- Keeps the front edge of a rover's hatch lid pressed on its foam seal.
- The lid is flat 3 mm aluminium, 444 wide, and is painted before the stiffener goes on. Its front edge has no screws; the nearest are at x ±208, 35 mm behind it.
- Datum: middle of the lid's front edge, on its underside.
- The foam strip lies 8 to 18 mm behind the edge.
- The hatch opens from 22 mm behind the edge, 340 wide. The stiffener must drop into it with the lid.
- Nuts stand out of the lid's underside 82 mm behind the edge.
- Cables run 32 mm below the lid.
- The lid's top must stay clear and closed: no new holes.
- Five a year.

The foam pushes up along 416 mm between the front screws, and a 3 mm sheet bows under that. A 60 mm wide strip of it has a second moment of only 135 mm⁴. A 30 × 30 × 3 angle has about 14,600, a hundred times as much, and is a stock bar.

It is sawn to 320 mm, which leaves 10 mm to the hatch's sides. One leg lies flat against the lid, the other hangs down 30 mm and stays just above the cables. As the lid may not be drilled, the flat leg is glued on. Its 320 × 30 mm face gives the glue ample area, and anodising gives it a sound surface. On the lid's side the glue holds to the paint, which is roughened and wiped clean there first.

CAD program (OpenSCAD, mm):

```openscad
// Lid stiffener. Keeps the lid's front edge, which has no screws, down on the gasket.
// The origin is the angle's outer corner at mid-length, 32 mm behind the brief's datum. On the lid, +x points down
// and +y to the rear, so the leg along +y is the glued one; z runs along the lid's front edge.

$fn = 96;

STIFFENER_L = 320;
RAIL = 30;
BRACKET_T = 3;

// 30 x 30 x 3 angle: one leg runs along +x, the other along +y.
module angle_section() {
    difference() {
        square(RAIL);
        translate([BRACKET_T, BRACKET_T])
            square(RAIL);
    }
}

linear_extrude(height = STIFFENER_L, center = true)
    angle_section();
```
